- Two of these close the ends of a floor frame on which heavy work is set down.
- Datum: floor level and the frame's centreline.
- Feet: 130 mm square pads with their tops at 10 mm, centred 860 mm either side.
- Three long members butt against its inner face, at the centre and 840 mm either side. The outer faces of the outer two are 890 mm from the centre.
- Top plates, 160 mm wide, lie over the members and over this part, with their underside at 360 mm.
- On one, two 20 mm ties meet the outer face 680 mm either side, 110 mm up.
- Load: 2 t on the frame. At worst all of it stands on the end of the middle top plate, right over this part, which then carries the whole 20 kN.
- Dropped work and spatter must not dent it through.
- Twelve a year.

Feet at 10 mm and top plates at 360 mm leave 350 mm of height. A rectangular tube on edge fills it in one piece, and gives the long members a flat face to butt against. It is S235, 100 by 350 mm with a 6 mm wall, sawn square to 1,780 mm so that its ends finish flush with the outer members.

The worst load is 20 kN at mid-span, between feet 1,720 mm apart: 20 × 1.72 / 4 = 8.6 kN m. With a section modulus of about 410 cm³ the stress is 21 MPa, and the sag is under 0.2 mm. Strength is therefore not what sets the wall. Six millimetres is there for welding and for knocks from dropped work.

The model, in OpenSCAD:

```openscad
// Frame end, drawn along z from one end, with y up as it lies in the frame. The floor is at y = -185, and the frame's centreline at z = 890.

$fn = 96;

eps = 0.01;

// TUB_TUBE
w = 100;
h = 350;
wall = 6;
r = 12;

length = 1780;

module centred(w, h, r) {
    offset(r = r) square([w - 2 * r, h - 2 * r], center = true);
}

module box_tube(w, h, wall, r, length) {
    difference() {
        linear_extrude(length) centred(w, h, r);
        translate([0, 0, -eps])
            linear_extrude(length + 2 * eps) centred(w - 2 * wall, h - 2 * wall, r - wall);
    }
}

box_tube(w, h, wall, r, length);
```
